This plate lies on the top ring of a spraying drone's square frame and carries batteries and electrics. Datum: its centre; x to the side, y to the rear.

- Frame: 20 mm rails at 45 degrees between corners at x = ±328 and y = ±328; M4 screws at (±282.8, ±45.3). Corner blocks stand 4 mm above the rails, up to 50 mm along them from each corner.
- Two batteries, 194 x 146 mm, centred at x = ±169. Each presses with 190 N in a hard landing. Their guides take 2.9 mm screws from below at (±64.8, ±32) and (±273.2, ±32).
- Battery straps, 25 mm wide, pass down at (±150, ±77).
- M4 from below: posts (±58, ±70); fuses (±166, -91), (±214, -91).
- M3 studs from above: board (±42, ±48); clips (0, ±76), (±100, -91); sockets (±279, -75), (±279, -123).
- Three leads a side, the two power leads 5 mm thick, pass down near (±60, 0) and come up again near (±280, 0).
- A filler cap stands behind y = 124. The tank's top lies 23 mm below the plate's underside.
- Spray and wash water. 200 a year.

Many fixings on one flat face, at 200 a year, point to laser-cut sheet: every hole comes from one cut and no tool is needed. I use 1.52 mm 5052-H32, which folds well and stands the wet once anodised.

Flat, it would sag between the rails under two batteries. Two lips, folded 16 mm down along the edges, make it a shallow channel. They are 418 mm long and end at x = 209, just before the rails' inner edge at about 212, so the plate still lies flat on the frame.

The plate is 204 mm wide over its lips, which keeps clear of the filler cap. Only the front corners reach out to y = -132, for the battery sockets. Four windows, 116 mm wide, take out metal between the fixings. The inner two run on toward the middle in a bay 40 mm wide, where the side leads dive under the deck. The bay's edge at x = ±55 is only 2.5 mm from the power leads, and vibration could chafe them through to the metal. So it is broken by 0.3 mm on both faces, by hand before anodising. That alone does not guard them: each lead also needs a braided polyester sleeve, 60 mm long and tied in place, where it passes. The leads have none here yet, so I ask their designer for them. Slots of 31 x 4 mm pass the straps. The M3 studs get 4.2 mm holes for clinch nuts, so no one has to hold a nut underneath.

CAD program (build123d, mm):

```python
"""Deck."""

from math import sqrt
from build123d import *

CLEAR = {3: 3.4, 4: 4.5, 6: 6.6, 8: 8.5}
CLINCH_HOLE = 4.2  # for a self-clinching M3 nut
SHEET, SHEET_BEND = 1.52, 2
CAGE = 464
POST_R = CAGE / sqrt(2)
SPIGOT_SCREW = 14
TOP_LEG = 50
DECK_WIDTH, DECK_LIP, DECK_LIP_LENGTH = 197, 16, 418
RAIL_SCREW_AT = (POST_R - (TOP_LEG + SPIGOT_SCREW) / sqrt(2), (TOP_LEG + SPIGOT_SCREW) / sqrt(2))
DECK_END = [(250, -DECK_WIDTH / 2), (268, -132), (288, -132), (288, -57), (299, -43), (272, -16), (272, 16), (299, 43), (244, DECK_WIDTH / 2)]
DECK_WINDOWS = [(114, 44), (205, 86)]  # middle and length
DECK_WINDOW_WIDTH = 116
LEAD_WAY, LEAD_WAY_X = (50, 40), 80  # the side arms' leads run under the deck, out of the packs' way
EDGE_BREAK = 0.3  # where these leads pass the cut edge
PACK = (194, 146, 84)
PACK_X = 169
GUIDE_PLAY = 0.6
GUIDE_BOSS = 7
GUIDE_SCREWS = [(GUIDE_BOSS / 2, s * 32) for s in (1, -1)]  # from below and outside the wall, clear of the cells
HOOD_T = 0.61
HOOD_GAP = 2.5
GUIDE_X = PACK[0] / 2 + HOOD_GAP + HOOD_T + GUIDE_PLAY
STRAP_X = 150
STRAP_WIDTH = 25
STRAP_SLOT = 4
STRAP_Y = PACK[1] / 2 + HOOD_GAP + HOOD_T
SOCKET_AT = (279, -99)
SOCKET_EAR = 24
MAIN_POLE = 8
PLUS_Y = SOCKET_AT[1] + MAIN_POLE
FUSES = [(s * 190, PLUS_Y) for s in (1, -1)]
FUSE_HOLES = [(-24, 0), (24, 0)]
LEAD_CLIP_Y = 76
LEAD_CLIPS = [(0, LEAD_CLIP_Y), (0, -LEAD_CLIP_Y)]
TWIN_CLIPS = [(s * 100, PLUS_Y) for s in (1, -1)]
BOARD_HOLES = [(x, y) for x in (-42, 42) for y in (-48, 48)]
DECK_POSTS = [(x, y) for x in (-58, 58) for y in (-70, 70)]


def outline(points, plane=Plane.XY, radius=0):
    """A polygon on a plane, with rounded corners if a radius is given."""
    with BuildSketch(plane) as sketch:
        with BuildLine():
            Polyline(*points, close=True)
        make_face()
        if radius:
            fillet(sketch.vertices(), radius)
    return sketch.sketch


def both_sides(points):
    """An outline from its half at +x."""
    return [*points, *[(-x, y) for x, y in reversed(points)]]


def bent_strip(start, legs, thickness, radius, plane):
    """The edge view of bent sheet: its underside runs from start along x through (length, bend) legs; bends turn up if positive."""
    with BuildSketch(plane) as sketch:
        under, over, heading = Vector(*start), Vector(*start) + Vector(0, thickness), 0
        with BuildLine():
            Line(under, over)
            for length, angle in legs:
                way = Vector(length, 0).rotate(Axis.Z, heading)
                if length:
                    Line(under, under + way)
                    Line(over, over + way)
                under, over = under + way, over + way
                if angle:
                    centre = under + Vector(0, thickness + radius if angle > 0 else -radius).rotate(Axis.Z, heading)
                    swung = [[centre + (p - centre).rotate(Axis.Z, angle * f) for f in (0, 0.5, 1)] for p in (under, over)]
                    for arc in swung:
                        ThreePointArc(*arc)
                    under, over, heading = swung[0][2], swung[1][2], heading + angle
            Line(under, over)
        make_face()
    return sketch.sketch


def channel_lips(length, width, drop, thickness, radius, turn=0):
    """Two lips along x, folded down from a plate of that width whose underside is at z = 0."""
    with BuildPart() as lips:
        for angle in (turn, turn + 180):
            edge = bent_strip((width / 2 - 1, 0), [(1, -90), (drop - radius, 0)], thickness, radius, Plane.YZ.rotated((0, 0, angle)))
            extrude(edge, length / 2, both=True)
    return lips.part


SOCKET_POSTS = [(s * SOCKET_AT[0], SOCKET_AT[1] + e * SOCKET_EAR) for s in (1, -1) for e in (1, -1)]
GUIDES = {hand: [(s * PACK_X + hand * GUIDE_X, 0) for s in (1, -1)] for hand in (1, -1)}  # right and left of each pack
GUIDE_HOLES = [(at + hand * x, y) for hand, places in GUIDES.items() for at, _ in places for x, y in GUIDE_SCREWS]
DECK_NUTS = BOARD_HOLES + SOCKET_POSTS + LEAD_CLIPS + TWIN_CLIPS
FUSE_SCREWS = [(at + x, side + y) for at, side in FUSES for x, y in FUSE_HOLES]


def deck_plan():
    with BuildSketch() as plan:
        add(outline(both_sides(DECK_END), radius=4))
        for s in (1, -1):
            for x, length in DECK_WINDOWS:
                with Locations((s * x, 0)):
                    RectangleRounded(length, DECK_WINDOW_WIDTH, 12, mode=Mode.SUBTRACT)
        with GridLocations(2 * STRAP_X, 2 * STRAP_Y + STRAP_SLOT, 2, 2):
            SlotOverall(STRAP_WIDTH + 6, STRAP_SLOT, mode=Mode.SUBTRACT)
        with GridLocations(2 * LEAD_WAY_X, 1, 2, 1):
            RectangleRounded(*LEAD_WAY, 8, mode=Mode.SUBTRACT)
        with GridLocations(2 * RAIL_SCREW_AT[0], 2 * RAIL_SCREW_AT[1], 2, 2):
            Circle(CLEAR[4] / 2, mode=Mode.SUBTRACT)
        with Locations(*DECK_POSTS, *FUSE_SCREWS):
            Circle(CLEAR[4] / 2, mode=Mode.SUBTRACT)
        with Locations(*GUIDE_HOLES):
            Circle(CLEAR[3] / 2, mode=Mode.SUBTRACT)
        with Locations(*DECK_NUTS):
            Circle(CLINCH_HOLE / 2, mode=Mode.SUBTRACT)
    return plan.sketch


with BuildPart() as plate:
    extrude(deck_plan(), SHEET)
    bay_ends = [e for e in plate.edges().filter_by(Axis.Y) if abs(abs(e.center().X) - LEAD_WAY_X + LEAD_WAY[0] / 2) < 0.01]
    chamfer(bay_ends, EDGE_BREAK)  # on both faces; it runs on round the bay's corners
    add(channel_lips(DECK_LIP_LENGTH, DECK_WIDTH, DECK_LIP, SHEET, SHEET_BEND))

result = plate.part
```
